We need 2,000 adapters a year to join a greased gearbox to an exchangeable servo motor. From the front face, a 115 mm gear body enters 5.5 mm; it has four M6 threads on 103 mm and, at 45° on the same circle, a hole for a 5 mm dowel that is pressed into the adapter, and its end face must be sealed inside the screws. An input hub passes through on a 47 × 9 mm bearing starting at 14.5 mm, with a 47 × 7 mm lip seal ahead of it from 5.5 mm. The motor mounts at 57.5 mm: pilot 130 × 3.5 mm, four M10 on 165 mm, frame 140 mm square. The hub centres the motor's shaft. A 52 mm clamp turns inside, its M6 screw at 35.5 mm and 17.5 mm above the axis, to be tightened from the side. The motor weighs 14 kg and reacts 27 Nm. Surroundings are dusty and wet.

The load is light, but the piece is large, so I make it of 6061: turned inside, milled to the motor's 140 mm square and painted.

A wall 22 mm thick holds the whole hub support in one bore: seal, a 2 mm rib, bearing, and a groove for the circlip that locks the bearing against the rib. An O-ring groove on the recess floor, inside the M6 holes, keeps the grease in. With this wall closed, the motor can come off without opening the gears.

Behind the wall the bore widens to 126 mm for the clamp and the M6 heads, and still leaves 7 mm at the flats. The motor's pilot bore is 130.1 mm, deliberately loose, because the hub already centres the shaft and a second tight fit would fight it.

The M10 threads are 18 mm deep, as aluminium needs. In the side, an M8 hole at the clamp screw's height passes the key; its 10.2 mm counterbore seats a screw plug.

The part in CadQuery (millimetres):

```python
"""Adapter."""

from math import cos, dist, radians, sin, tan
import cadquery as cq

LEAD, EDGE_BREAK = 0.5, 0.3  # lead-in chamfer; chamfer on milled edges that a hand meets
HUB_BEARING = (30, 47, 9)
HUB_SEAL = (30, 47, 7)
CLIPS = {35: (33, 1.5, 3.9), 30: (28.6, 1.5, 3.5), 27: (25.6, 1.2, 3.1), 25: (23.9, 1.2, 3),  # DIN 471: groove, thickness, depth of the ring
         47: (49.5, 1.75, 4.4), 52: (55, 2, 4.7)}  # DIN 472
CLIP_PLAY = 0.1
CLEAR = {3: 3.4, 4: 4.5, 5: 5.5, 6: 6.6, 8: 9, 10: 11}
PITCH = {3: 0.5, 4: 0.7, 5: 0.8, 6: 1, 8: 1.25, 10: 1.5}
TAP_DRILL = {3: 2.5, 4: 3.3, 5: 4.2, 6: 5, 8: 6.8, 10: 8.5}
THIN_CORD, THIN_GROOVE = 1.5, (2.2, 1.15)  # O-ring: cord; width and depth of its groove
FLANGE_T = 15
BODY_D, BODY_L = 115, 117
BODY_SCREW_PCD, BODY_DOWEL = 103, (5, 12, 45)
FRAME_W, FRAME_CORNER_D = 140, 185
ADAPTER_X, ADAPTER_L = 126.5, 57.5
ADAPTER_ROOM_D, ADAPTER_WALL_T, ADAPTER_RIB_D, ADAPTER_RIB_T = 126, 22, 42, 2
MOTOR_PILOT_D, MOTOR_PILOT_L, MOTOR_PCD = 130, 3.5, 165  # IEC 60072 FF165
MOTOR_SEAT_D = MOTOR_PILOT_D + 0.1  # the motor centres on its shaft in the hub
MOTOR_TAP_L = 18
CLAMP_X, CLAMP_OFFSET, ADAPTER_EDGE = 162, 17.5, 0.8
PLUG_D = 8
PLUG_SINK_D = 10.2
PLUG_SINK_L = 3.8
ADAPTER_RING_D = 90  # an O-ring on the ring gear's end face, inside the screws
BODY_END_X = FLANGE_T + BODY_L
HUB_BEARING_X = BODY_END_X + HUB_SEAL[2] + ADAPTER_RIB_T


def polar(r, angle):
    return r * cos(radians(angle)), r * sin(radians(angle))


def circle_of(pcd, angles=(0, 90, 180, 270)):
    return [polar(pcd / 2, a) for a in angles]


def slope(length, angle):
    return length * tan(radians(angle))


def corners(section):
    """Points (radius, z) of a half section that is given by corners (diameter, z) and (diameter, z, chamfer)."""
    points, out = [(c[0] / 2, c[1]) for c in section], []
    for k, (corner, p) in enumerate(zip(section, points)):
        beside = (points[k - 1], points[(k + 1) % len(points)])
        out += [tuple(a + (b - a) * corner[2] / dist(p, q) for a, b in zip(p, q)) for q in beside] if len(corner) == 3 else [p]
    return out


def turned(section):
    """A turned piece: the half section revolved about z."""
    return cq.Workplane("XZ").polyline(corners(section)).close().revolve(360, (0, 0, 0), (0, 1, 0))


def groove(d, z, floor, width):
    """Corners of a groove in diameter d that starts at z; a negative width runs toward -z."""
    return [(d, z), (floor, z), (floor, z + width), (d, z + width)]


def clip_groove(size):
    return CLIPS[size][0], CLIPS[size][1] + CLIP_PLAY


def hole_section(d, depth, lead):
    """A blind hole from z = 0 downward, with its lead-in and the drill's point."""
    return [(0, 0), (d + 2 * lead, 0), (d, -lead), (d, -depth), (0, -depth - slope(d / 2, 20))]


def tapped_section(size, length):
    """A tapped blind hole; the drill goes two pitches deeper than the tap."""
    core, depth = TAP_DRILL[size], length + 2 * PITCH[size]
    return [(0, 0), (size, 0), (size, -length), (core, -length), (core, -depth), (0, -depth - slope(core / 2, 20))]


BODY_DOWELS = circle_of(BODY_SCREW_PCD, BODY_DOWEL[2:])
BODY_SCREWS, MOTOR_SCREWS = circle_of(BODY_SCREW_PCD), circle_of(MOTOR_PCD, (45, 135, 225, 315))


def dowel_hole(dowel):
    return hole_section(dowel[0], dowel[1] / 2 + 1.5, 0.3)


RECESS_L = BODY_END_X - ADAPTER_X
ADAPTER_FLOOR_Z = RECESS_L + ADAPTER_WALL_T
ADAPTER_BEARING_Z = HUB_BEARING_X - ADAPTER_X
ADAPTER_CLIP_Z = ADAPTER_BEARING_Z + HUB_BEARING[2]
ADAPTER_PILOT_Z = ADAPTER_L - MOTOR_PILOT_L - 1
ADAPTER = [(BODY_D, 0, LEAD), (FRAME_CORNER_D, 0), (FRAME_CORNER_D, ADAPTER_L), (MOTOR_SEAT_D, ADAPTER_L, LEAD),
           (MOTOR_SEAT_D, ADAPTER_PILOT_Z), (ADAPTER_ROOM_D, ADAPTER_PILOT_Z), (ADAPTER_ROOM_D, ADAPTER_FLOOR_Z),
           (HUB_BEARING[1], ADAPTER_FLOOR_Z, LEAD), *groove(HUB_BEARING[1], ADAPTER_CLIP_Z, *clip_groove(HUB_BEARING[1]))[::-1],
           *groove(HUB_BEARING[1], ADAPTER_BEARING_Z, ADAPTER_RIB_D, -ADAPTER_RIB_T), (HUB_SEAL[1], RECESS_L, LEAD), (BODY_D, RECESS_L)]
ADAPTER_GROOVE = (ADAPTER_RING_D + THIN_CORD - THIN_GROOVE[0], ADAPTER_RING_D + THIN_CORD + THIN_GROOVE[0])  # its inner and outer diameter

adapter = turned(ADAPTER).intersect(cq.Workplane("XY").rect(FRAME_W, FRAME_W).extrude(ADAPTER_L))
adapter = adapter.newObject(adapter.faces("<Z").val().outerWire().Edges()).chamfer(EDGE_BREAK)
adapter = adapter.newObject(adapter.faces(">Z").val().outerWire().Edges()).chamfer(ADAPTER_EDGE)

ring_groove = (
    cq.Workplane("XY", origin=(0, 0, RECESS_L))
    .circle(ADAPTER_GROOVE[1] / 2)
    .circle(ADAPTER_GROOVE[0] / 2)
    .extrude(THIN_GROOVE[1])
)
screw_holes = cq.Workplane("XY").pushPoints(BODY_SCREWS).circle(CLEAR[6] / 2).extrude(ADAPTER_L)
adapter = adapter.cut(ring_groove).cut(screw_holes)

dowel_tool = turned(dowel_hole(BODY_DOWEL)).rotate((0, 0, 0), (1, 0, 0), 180)
for x, y in BODY_DOWELS:
    adapter = adapter.cut(dowel_tool.translate((x, y, RECESS_L)))

tap_tool = turned(tapped_section(10, MOTOR_TAP_L))
for x, y in MOTOR_SCREWS:
    adapter = adapter.cut(tap_tool.translate((x, y, ADAPTER_L)))

# the key's way to the clamp screw
CLAMP_Z = CLAMP_X - ADAPTER_X
key_way = cq.Workplane("YZ", origin=(0, CLAMP_OFFSET, CLAMP_Z)).circle(PLUG_D / 2).extrude(-FRAME_W)
# the plug's collar seats here
plug_sink = (
    cq.Workplane("YZ", origin=(PLUG_SINK_L - FRAME_W / 2, CLAMP_OFFSET, CLAMP_Z))
    .circle(PLUG_SINK_D / 2)
    .extrude(-FRAME_W)
)
adapter = adapter.cut(key_way).cut(plug_sink)

result = adapter
```
